This main shell of a 300 km/h drone houses the battery and covers a frame with four motors, each pushing up to 20 N, in full sun; 150 a year. From its lower face's centre, z up, the frame fills z = 0 to 4 mm, with diagonal arms 9.4 to 7.4 mm wide, M2 screws at radii 46 and 78, and 21.5 mm motor pads at 98, while a 59 mm tail joins below by M2 screws at radius 26.5 on x and y. A 43 x 34 x 135 mm pack stands at z = 15.5, 1.3 towards -y, its 20.4 x 10 mm socket at y = 21.1, z = 115; the 59 mm nose meets z = 144, with a 2 mm hinge pin at x = -26.5, z = 136 and a 1.5 mm latch pin at x = 32.3, z = 140.5, and the shell also holds a receiver and two 3.3 x 14 mm antennas and feeds air to boards below.

Hollow fins and a ribbed bore in one piece call for printing at 150 a year, and ASA bears sun and a warm pack. It is printed upright on its lower face. The ribs and seats in the bore start on 45 degree slopes, so they need no supports. The undersides of the two antenna tubes and their webs reach about 10 mm out from the barrel at only 30 degrees from level, so these do need supports, which stand outside and break away.

The barrel is 59 mm across with a 1.2 mm wall. Eight ribs hold the pack's flat faces with 0.25 mm of play, and ramps at the mouth lead it in.

The fins are swept 51 degrees and have 1 mm skins. The frame touches only two bosses in each fin, where M2 screws in brass inserts pull it up. A web over each boss ties the skins together.

Six flush scoops, 7 mm wide on an 18 degree ramp, take in air. A 2 mm lip centres the nose. The floor of the hinge notch stops the nose at 110 degrees. The latch's far lug has a gland for an O-ring, with a wall on each side.

The model, in CadQuery:

```python
"""Body shell."""

import math
import cadquery as cq

JOINT_Z = 198
SEAM_Z = 342
BARREL_R, WALL = 29.5, 1.2
BORE_R = BARREL_R - WALL
BARREL_H = SEAM_Z - JOINT_Z
COLLAR_R, COLLAR_H, COLLAR_RUN, COLLAR_BORE_R = 30, 11, 5, 27
SEAM_BREAK = 0.3
LIP_R, LIP_H, LIP_LEAD, LIP_GAP = 28.05, 2, 0.2, 15
SLIT_ANGLES, SLIT_W, SLIT_H, SLIT_DEEP = (-35, 35, -87, 87, -109, 109), 0.5, 9, 0.6
ARM_ANGLES, MOTOR_R = (45, 135, 225, 315), 98
FIN_T, FIN_TIP_T, FIN_WALL, FIN_ROOT, FIN_SWEEP, FIN_EDGE, FIN_FILLET, FIN_START = 12, 10, 1, 98.8, 51, 1, 3, 22
FIN_WEB_T, FIN_BOSS, BRIDGE_STEP = 1, (7.6, 6.5), 0.35  # webs that tie a fin's two skins, and the length and height of the bosses under them
STRAKE_ROWS = [(92, 4, 4.4), (99, 1.9, 3.6), (106, 0.9, 2.8), (114, 0.35, 2), (123, -0.1, 1.4)]
POD_LINE = [(12.1, 0), (11.7, 9), (8.5, 18.5), (5.1, 23.2), (0.4, 28)]
POD_ROOM = [(11.15, 0), (11.15, 6.2), (9.7, 13), (7.5, 18), (4.2, 22.5), (0, 26.5)]
SCOOPS = [(0, 19, 9, 0), (18, 17.5, 7.3, 1.3), (-18, 17.5, 7.3, -1.3)]
SCOOP_SIDE, SCOOP_NECK, SCOOP_W, SCOOP_RAMP, SCOOP_CORNER = 90, 3.6, 7, 18, 1.2
TUBE_D, TUBE_BORE, TUBE_LEAN, TUBE_L, TUBE_WEB, TUBE_END, TUBE_FILLET = 6, 3.6, 30, 24, 4, (37.2, 109), 1.5
ANTENNA_L = 14
HINGE_X, HINGE_Z, HINGE_D, HINGE_PIN_L, NOSE_OPENS = -26.5, -8, 2, 24, 110
TONGUE_W, KNUCKLE_R, SIDE_PLAY, PIVOT_PLAY = 10, 2.8, 0.25, 0.3
LATCH_X = 32.3
LATCH_Z = -3.5
LUG_R = 2.7
LUG_T = 4
LUG_CHEEK = 3.2
LUG_HALF = LUG_T / 2 + SIDE_PLAY + LUG_CHEEK
GLAND_D = 3.3
GLAND_W = 1.2
GLAND_THROAT = 2.6
GLAND_Y = LUG_HALF - LUG_CHEEK / 2
DOUBLER_X = 24.6
WIRE_D = 1.5
TAIL_SCREW_R = 26.5
BOSS_D = 6
INSERT_D = 3
INSERT_L = 4
GLUE_GAP = 0.2
CROSS_T = 4
CROSS_HUB_W = 13
ARM_INSET = 1.3
CROSS_TAPER = (26, 31)
CROSS_PAD_D = 21.5
CROSS_PLAY = 0.25
CROSS_ROOT_FILLET = 5
ARM_SCREWS_AT = (46, 78)
EDGE = 0.3
RECEIVER = (11, 18, 1)
RECEIVER_X = 27.3
RECEIVER_Z = 226
PACK_W = 43
PACK_T = 34
PACK_Y = -1.3
PACK_PLAY = 0.25
PAD_D, PAD_T, PAD_SQUEEZE = 10, 4, 1.2
GRIP_Y, GRIP_Z = PACK_Y - PACK_T / 2 - PAD_T + PAD_SQUEEZE, 325  # seat of the side pad, which keeps the pack from rattling between its ribs
EC5 = (20.4, 10)
EC5_Y = 21.1
EC5_Z = 313
EC5_WAIST = (5.5, 3, 1.4)
HOLDER_PLAY, HOLDER_H, BARB, BARB_R, BARB_Y, BARB_Z = 0.25, 9, 0.3, 0.7, 18.8, (12.5, 18.5)
RIB_T, RIB_Z, RIB_DEEP, RIB_RAMP = 1.2, 36, 12, (3.5, 7)
RIBS = [(0, PACK_W / 2, 16), (90, PACK_T / 2, EC5[0] + 2 * HOLDER_PLAY + RIB_T), (180, PACK_W / 2, 16), (270, PACK_T / 2, 28)]
UP = (True, True, False)


def prism(half, *points, plane="XZ"):
    """A closed outline of straight lines, extruded by half to each side of its plane."""
    return cq.Workplane(plane).polyline(points).close().extrude(half, both=True)


def turned(*points):
    """A closed outline of straight lines in the XZ plane, revolved about Z."""
    return cq.Workplane("XZ").polyline(points).close().revolve(360, (0, 0), (0, 1))


def turn(part, angle):
    return part.rotate((0, 0, 0), (0, 0, 1), angle)


def ring(part, radius=0, angles=ARM_ANGLES):
    """Copies of a part, moved out along +X and turned about Z."""
    return cq.Workplane().newObject([shape for angle in angles for shape in turn(part.translate((radius, 0, 0)), angle).vals()])


def on_barrel(edge):
    """Whether an edge is a joint of something with the barrel's skin."""
    middle = edge.positionAt(0.5)
    return (
        edge.geomType() != "LINE"
        and abs(math.hypot(middle.x, middle.y) - BARREL_R) < 0.01
        and 1 < middle.z < BARREL_H - COLLAR_H - 1
    )


def fin_thickness(radius):
    return FIN_T + (FIN_TIP_T - FIN_T) * (radius - BARREL_R) / (MOTOR_R - BARREL_R)


def arm_width(radius):
    """An arm of the cross fills its fin, for stiffness."""
    return fin_thickness(radius) - 2 * ARM_INSET


def blade_section(radius, wall, chord, edge, taper):
    """A fin's section at that radius, inside a wall: flat at the shell joint, running out to a round edge."""
    half = fin_thickness(radius) / 2 - wall
    return (
        cq.Workplane("YZ", origin=(radius, 0, 0))
        .moveTo(half, 0)
        .spline([(edge, chord - edge)], tangents=[(0, 1), (-taper, chord)], includeCurrent=True)
        .tangentArcPoint((-edge, chord - edge), relative=False)
        .spline([(-half, 0)], tangents=[(-taper, -chord), (0, -1)], includeCurrent=True)
        .close()
        .val()
    )


def fin_body(wall=0.0):
    """One swept fin along +X; with a wall, the room inside it."""
    rows = [(radius, FIN_ROOT - (radius - BARREL_R) * math.tan(math.radians(FIN_SWEEP)) - short * wall) for radius, short in ((FIN_START, 6), (MOTOR_R, 2))]
    sections = [blade_section(radius, wall, chord, 0.25 if wall else FIN_EDGE, 9 if wall else 11) for radius, chord in rows]
    return cq.Workplane(obj=cq.Solid.makeLoft(sections, True))


def strake_body():
    """The ridge in which a fin along +X runs out; its hollow flanks end just under the barrel's skin."""
    sections = []
    for height, rise, half in STRAKE_ROWS:
        foot_x, crest_x = math.sqrt(BARREL_R ** 2 - half ** 2) - 0.2, BARREL_R + rise
        ridge = [(foot_x, -half), ((crest_x + foot_x) / 2, -0.4 * half), (crest_x, 0), ((crest_x + foot_x) / 2, 0.4 * half), (foot_x, half)]
        sections.append(
            cq.Workplane(origin=(0, 0, height))
            .spline(ridge)
            .lineTo(BORE_R, half)
            .lineTo(BORE_R, -half)
            .close()
            .val()
        )
    return cq.Workplane(obj=cq.Solid.makeLoft(sections))


def pod_body():
    return (
        cq.Workplane("XZ")
        .spline(POD_LINE, tangents=[(0, 1), (-1, 0.9)])
        .lineTo(0, POD_LINE[-1][1])
        .lineTo(0, 0)
        .close()
        .revolve(360, (0, 0), (0, 1))
    )


def scoop_way(top, lip, slant):
    """The air way of one flush scoop facing +X, down to its lip."""
    slope, half = math.tan(math.radians(SCOOP_RAMP)), SCOOP_W / 2
    flank = [(SCOOP_NECK / 2, top), (half - 0.5, top - 4.5), (half, top - 7.5)]
    mouth = [*flank, (half, lip - slant), (-half, lip + slant), *[(-y, z) for y, z in flank[::-1]]]
    return (
        cq.Workplane("YZ", origin=(BARREL_R - 9, 0, 0))
        .polyline(mouth)
        .close()
        .extrude(12)
        .edges("|X")
        .filter(lambda edge: edge.Center().z < top - 8)
        .fillet(SCOOP_CORNER)
        .intersect(prism(SCOOP_W, (BARREL_R + 1, top + 1 / slope), (BARREL_R - top * slope, 0), (BARREL_R + 1, 0)))
    )


def scoop_backing(top, lip):
    """The floor and cheeks of that scoop inside the barrel."""
    floor_x, root_x = BARREL_R - (top - lip) * math.tan(math.radians(SCOOP_RAMP)) - WALL, BORE_R + 0.5
    return (
        prism(SCOOP_W / 2 + WALL, (root_x, top), (BORE_R - 0.2, top), (floor_x, lip), (floor_x, lip - 1), (root_x, lip - 1 - root_x + floor_x))
        .cut(scoop_way(top, 0, 0))
        .cut(cq.Workplane(origin=(BARREL_R, 0, 0)).box(BARREL_R, SCOOP_W, lip, centered=UP))
    )


def blind_bore(d, depth):
    """A hole along +Z with a lead-in at z = 0."""
    return turned((0, 0), (d / 2 + EDGE, 0), (d / 2, EDGE), (d / 2, depth), (0, depth))


def bridged_bore(span):
    """An insert's hole in a boss that bridges a fin: it starts as a slot, then a square, so that each layer is a straight bridge."""
    return (
        cq.Workplane()
        .box(INSERT_D, span, BRIDGE_STEP, centered=UP)
        .union(cq.Workplane().box(INSERT_D, INSERT_D, 2 * BRIDGE_STEP, centered=UP))
        .union(cq.Workplane().circle(INSERT_D / 2).extrude(INSERT_L + 1.5))
    )


def at_tubes(part):
    """A part at the mouth of each antenna tube, with its Z running up the tube."""
    return ring(part.rotate((0, 0, 0), (0, 1, 0), -TUBE_LEAN).translate((TUBE_END[0], 0, TUBE_END[1])), angles=(0, 180))


def lug_body(root_x, top, bottom):
    """A latch lug, from the seam: a triangle with a round tip about the latch pin."""
    tips = []
    for z, way in ((top, 1), (bottom, -1)):
        x, z = root_x - LATCH_X, z - LATCH_Z
        angle = math.atan2(z, x) - way * math.acos(LUG_R / math.hypot(x, z))
        tips.append((LATCH_X + LUG_R * math.cos(angle), LATCH_Z + LUG_R * math.sin(angle)))
    return (
        cq.Workplane("XZ")
        .moveTo(root_x, top)
        .lineTo(*tips[0])
        .threePointArc((LATCH_X + LUG_R, LATCH_Z), tips[1])
        .lineTo(root_x, bottom)
        .close()
        .extrude(LUG_HALF, both=True)
    )


def guide_rib(reach):
    """A rib on +X for a face of the pack at that reach, with a ramp that leads in from the bay's mouth."""
    face_x, mouth_z = reach + PACK_PLAY, BARREL_H + LIP_H
    return prism(RIB_T / 2, (face_x + RIB_DEEP, RIB_Z - RIB_DEEP), (face_x, RIB_Z), (face_x, mouth_z - RIB_RAMP[1]), (face_x + RIB_RAMP[0], mouth_z), (face_x + RIB_DEEP, mouth_z))


def ec5_waist():
    """The finger grip on the +X side of the socket; the same shape, standing on a rib, is the key that lies in it."""
    (z, length, deep), x = EC5_WAIST, EC5[0] / 2
    flank = [(x - deep, length / 2), (x + 0.5, length / 2 + deep + 0.5)]
    return prism(EC5[1] / 2 - 0.5, *[(u, z + v) for u, v in flank], *[(u, z - v) for u, v in flank[::-1]])


def cross_body(play, height):
    """The motor cross; with play, its seat in the body."""
    hub = CROSS_HUB_W / 2 + play
    half = [(0, hub), (CROSS_TAPER[0], hub), *((radius, arm_width(radius) / 2 + play) for radius in (CROSS_TAPER[1], MOTOR_R))]
    arm = cq.Workplane().polyline([*[(x, -y) for x, y in half], *half[::-1]]).close().extrude(height)
    pad = cq.Workplane().circle(CROSS_PAD_D / 2 + play).extrude(height)
    return (
        cq.Workplane()
        .union(ring(arm))
        .union(ring(pad, MOTOR_R))
        .edges("|Z")
        .filter(lambda edge: math.hypot(edge.Center().x, edge.Center().y) < 10)
        .fillet(CROSS_ROOT_FILLET)
    )


body = turn(cq.Workplane().circle(BARREL_R).extrude(BARREL_H - COLLAR_H), SCOOP_SIDE)
body = body.union(ring(fin_body())).edges().filter(on_barrel).fillet(FIN_FILLET)
body = body.union(ring(strake_body()))

# Antenna tubes on their webs, blended into the barrel
tube = (
    cq.Workplane()
    .circle(TUBE_D / 2)
    .extrude(TUBE_L)
    .union(cq.Workplane(origin=(-2 * TUBE_D, 0, 0)).box(2 * TUBE_D, TUBE_WEB, TUBE_L - TUBE_D, centered=(False, True, False)))
    .edges("|Z")
    .filter(lambda edge: -TUBE_D < edge.Center().x < 0)
    .fillet(TUBE_D / 2)
)
body = (
    body.union(at_tubes(tube))
    .edges()
    .filter(lambda edge: on_barrel(edge) and abs(edge.positionAt(0.5).y) < TUBE_D)
    .fillet(TUBE_FILLET)
)

# Hollow fins; the barrel's wall runs on through them
screws = cq.Workplane(origin=(0, 0, CROSS_T)).pushPoints([(radius, 0) for radius in ARM_SCREWS_AT])
fin_room = (
    fin_body(FIN_WALL)
    .cut(screws.box(FIN_BOSS[0], FIN_T, FIN_BOSS[1], centered=UP))  # bosses for the arm screws, each under a web
    .cut(screws.box(FIN_WEB_T, FIN_T, FIN_ROOT, centered=UP))
)
body = body.cut(ring(fin_room)).union(cq.Workplane().circle(BARREL_R - 0.1).extrude(FIN_ROOT))
body = body.union(ring(pod_body(), MOTOR_R)).cut(ring(turned((0, 0), *POD_ROOM), MOTOR_R))

# Collar, with the lip that centres the nose
collar_z = BARREL_H - COLLAR_H
body = body.union(turned(
    (0, collar_z - COLLAR_RUN), (BARREL_R, collar_z - COLLAR_RUN), (COLLAR_R, collar_z), (COLLAR_R, BARREL_H - SEAM_BREAK),
    (COLLAR_R - SEAM_BREAK, BARREL_H), (LIP_R, BARREL_H), (LIP_R - LIP_LEAD, BARREL_H + LIP_H), (0, BARREL_H + LIP_H),
))

# Battery bay
body = body.cut(turned((0, 0), (BORE_R, 0), (BORE_R, collar_z - 3.5), (COLLAR_BORE_R, collar_z - 1.5), (COLLAR_BORE_R, BARREL_H + LIP_H), (0, BARREL_H + LIP_H)))
body = body.cut(at_tubes(cq.Workplane().circle(TUBE_BORE / 2).extrude(TUBE_L)))
body = body.cut(at_tubes(  # opening into the bay
    cq.Workplane(origin=(-TUBE_BORE, 0, ANTENNA_L - 1)).box(TUBE_BORE, TUBE_BORE, TUBE_L - ANTENNA_L + 1, centered=(False, True, False))
))

# What stands on the bay's wall
fittings = cq.Workplane()
for side, reach, pitch in RIBS:
    for end in (1, -1):
        fittings = fittings.union(turn(guide_rib(reach).translate((0, end * pitch / 2, 0)), side).translate((0, PACK_Y, 0)))

# Holder of the battery socket: a round back, a key in each side of its waist, and two barbs in front
holder_z, barb_x = EC5_Z - JOINT_Z, EC5[0] / 2 - BARB + BARB_R
holder = prism(
    EC5[0] / 2 + RIB_T,
    (EC5_Y, holder_z + HOLDER_H), (EC5_Y, holder_z), (BARREL_R, holder_z - BARREL_R + EC5_Y), (BARREL_R, holder_z + HOLDER_H),
    plane="YZ",
).cut(cq.Workplane(origin=(0, EC5_Y, 0)).slot2D(EC5[0] + 2 * HOLDER_PLAY, EC5[1] + 2 * HOLDER_PLAY).extrude(BARREL_H))
fittings = fittings.union(holder).union(ring(ec5_waist(), HOLDER_PLAY, (0, 180)).translate((0, EC5_Y, holder_z)))
barb = turned((0, BARB_Z[0]), (BARB_R, BARB_Z[0] + BARB_R), (BARB_R, BARB_Z[1] - BARB_R), (0, BARB_Z[1]))
for side in (1, -1):
    fittings = fittings.union(barb.translate((side * barb_x, BARB_Y, holder_z)))

# Seats of the receiver and the side pad, and bosses round the hinge pin
for side, face, z, width, height in ((0, RECEIVER_X, RECEIVER_Z, RECEIVER[0] - 2, RECEIVER[1]), (270, -GRIP_Y, GRIP_Z, PAD_D, PAD_D)):
    low, high = (z - JOINT_Z + end * height / 2 for end in (-1, 1))
    fittings = fittings.union(turn(prism(width / 2, (face, high), (face, low), (BARREL_R, low - BARREL_R + face), (BARREL_R, high)), side))
hinge = (HINGE_X, 0, BARREL_H + HINGE_Z)
fittings = fittings.union(cq.Workplane("XZ", origin=hinge).circle(KNUCKLE_R - 0.2).extrude(BARREL_R / 2, both=True))
fittings = fittings.intersect(turned(
    (0, 0), (BORE_R + 0.5, 0), (BORE_R + 0.5, BARREL_H - 1), (COLLAR_BORE_R + 0.5, BARREL_H - 1), (COLLAR_BORE_R + 0.5, BARREL_H + LIP_H), (0, BARREL_H + LIP_H),
))
body = body.union(fittings)

# Scoops
for angle, top, lip, slant in SCOOPS:
    sides = (SCOOP_SIDE + angle, SCOOP_SIDE + angle + 180)
    body = body.union(ring(scoop_backing(top, lip), angles=sides)).cut(ring(scoop_way(top, lip, slant), angles=sides))

# Room for the cross, which bears on the fins' bosses only; holes for the inserts of the arm screws and tail screws
half, eaves_z = arm_width(BARREL_R) / 2, CROSS_T + 2 * CROSS_PLAY
gable = prism(2, (-half, 0), (half, 0), (half, eaves_z), (0, eaves_z + half), (-half, eaves_z), plane="YZ")  # over an arm, where it passes the barrel
cross_room = cross_body(CROSS_PLAY, eaves_z).union(ring(gable, BORE_R))
for radius in ARM_SCREWS_AT:
    boss = cq.Workplane(origin=(0, 0, CROSS_T)).box(FIN_BOSS[0], FIN_T, FIN_BOSS[1], centered=UP)
    bore = bridged_bore(arm_width(radius)).translate((0, 0, CROSS_T))
    cross_room = cross_room.cut(ring(boss, radius)).union(ring(bore, radius))
body = body.cut(cross_room)
tail_angles = (0, 90, 180, 270)
body = body.union(ring(cq.Workplane().circle(BOSS_D / 2).extrude(INSERT_L + 1.5), TAIL_SCREW_R - 0.3, tail_angles))
body = body.cut(ring(blind_bore(INSERT_D, INSERT_L + 1.5), TAIL_SCREW_R, tail_angles))

# Hinge: the notch's floor is the stop of the open nose
notch = (
    cq.Workplane(origin=(0, 0, -(BARREL_R + HINGE_X)))
    .box(18, TONGUE_W + 2 * SIDE_PLAY, 18, centered=UP)
    .rotate((0, 0, 0), (0, 1, 0), 90 - NOSE_OPENS)
    .translate(hinge)
)
body = body.cut(notch)
body = body.cut(cq.Workplane("XZ", origin=hinge).circle((HINGE_D + GLUE_GAP) / 2).extrude(BARREL_R, both=True))
body = body.cut(  # the feather edges of the pin's hole are cut back
    cq.Workplane(origin=(HINGE_X - 4, 0, BARREL_H + HINGE_Z))
    .rarray(1, HINGE_PIN_L + 4, 1, 2)
    .box(4, 8, HINGE_D, centered=(False, True, True))
)
swing = (  # room for the nose's rim to swing
    cq.Workplane(origin=(HINGE_X - 0.4 - 5, 0, BARREL_H - 4))
    .box(5, 2 * BARREL_R, 4 + LIP_H, centered=(False, True, False))
    .cut(cq.Workplane("XZ", origin=hinge).circle(-HINGE_Z - 0.1).extrude(BARREL_R + 1, both=True))
)
body = body.cut(swing)

# Latch lugs
lugs = (
    lug_body(BARREL_R - 0.5, 3, -COLLAR_H + 1)
    .translate((0, 0, BARREL_H))
    .cut(cq.Workplane(origin=(0, 0, BARREL_H - SEAM_BREAK)).box(4 * COLLAR_R, 4 * COLLAR_R, COLLAR_H, centered=UP))
)
body = body.union(lugs)
body = body.cut(  # slot for the nose's lug
    cq.Workplane(origin=(DOUBLER_X, 0, BARREL_H - COLLAR_H + 2.5)).box(12, LUG_T + 2 * SIDE_PLAY, COLLAR_H, centered=(False, True, False))
)
body = body.cut(  # gaps in the lip for the nose's doublers
    cq.Workplane(origin=(0, 0, BARREL_H)).box(2 * COLLAR_R, LIP_GAP, LIP_H, centered=UP)
)
body = body.cut(cq.Workplane("XZ", origin=(LATCH_X, 0, BARREL_H + LATCH_Z)).circle((WIRE_D + PIVOT_PLAY) / 2).extrude(LUG_HALF, both=True))
# gland with a wall on each side; the O-ring is squeezed in from the bay
body = body.cut(cq.Workplane("XZ", origin=(LATCH_X, GLAND_Y, BARREL_H + LATCH_Z)).circle(GLAND_D / 2).extrude(GLAND_W / 2, both=True))
body = body.cut(
    cq.Workplane(origin=(DOUBLER_X, GLAND_Y, BARREL_H + LATCH_Z)).box(LATCH_X - DOUBLER_X, GLAND_W, GLAND_THROAT, centered=(False, True, True))
)

# Slits round the collar
slit = cq.Workplane(origin=(0, 0, BARREL_H - SLIT_H)).box(2 * SLIT_DEEP, SLIT_W, SLIT_H, centered=UP)
body = body.cut(ring(slit, COLLAR_R, SLIT_ANGLES))

result = body
```
